- Job: close the underside of a drone's hollow arm, so that its two side plates work together as a box. Six arms per craft, 600 strips a year.
- Datum: radius from the hub centre, along the arm.
- Side plates: 1.52 mm thick, inner faces 9.7 mm apart. Their lower edges are straight and may be notched to suit.
- A root block fills the arm up to radius 102, and a tip block starts at 262.
- On some arms a leg 4 mm thick straddles the arm at radius 175, in notches of the side plates. Keep joints off that place.
- Three motor leads run inside and must come out below, near radius 144, on their way back to the hub. Their plugs are 4.6 mm in diameter and 20 mm long, and go through one at a time.
- Load: 11.8 N of lift at radius 275, with vibration.

A strip that only lay between the side plates would hang on a thin line of glue. This one has four tabs a side, each 10 mm long. They reach 1.52 mm out through notches, flush with the arm's outer faces, and locate the sides while the epoxy sets. The tabs are at radii 120, 162, 205 and 250, so the nearest ends 6 mm short of the leg.

It is laser-cut from 1.21 mm 6061-T6 and runs from 103 to 261, 1 mm clear of the block at each end.

The leads leave through a slot 22 x 6.5 mm at radius 144. A 4.6 mm plug passes with room to tilt, and 1.6 mm of metal remains on each side. The slot lies between the first two tabs, so both its ends are tied to the side plates. Its edges are broken 0.2 mm on both faces, since the leads rub there. The strip is then anodised.

CAD program (CadQuery, mm):

```python
"""Bottom strip."""

import cadquery as cq

PLATE, STRIP = 1.52, 1.21
TAB = 10
ARM_IN = 9.7
BOTTOM_STRIP, BOTTOM_TABS = (103, 261), (120, 162, 205, 250)
LEAD_WINDOW, LEAD_WINDOW_R = (22, 6.5), 144  # the motor's leads and their bullets leave the arm here


def strip(ends, tabs):
    return (
        cq.Workplane("XY")
        .moveTo((ends[0] + ends[1]) / 2, 0)
        .rect(ends[1] - ends[0], ARM_IN)
        .extrude(STRIP)
        .pushPoints([(at, 0) for at in tabs])
        .rect(TAB, ARM_IN + 2 * PLATE)
        .extrude(STRIP)
    )


plain = strip(BOTTOM_STRIP, BOTTOM_TABS)
window = cq.Workplane("XY").pushPoints([(LEAD_WINDOW_R, 0)]).slot2D(*LEAD_WINDOW).extrude(STRIP)

result = plain.cut(window)
```
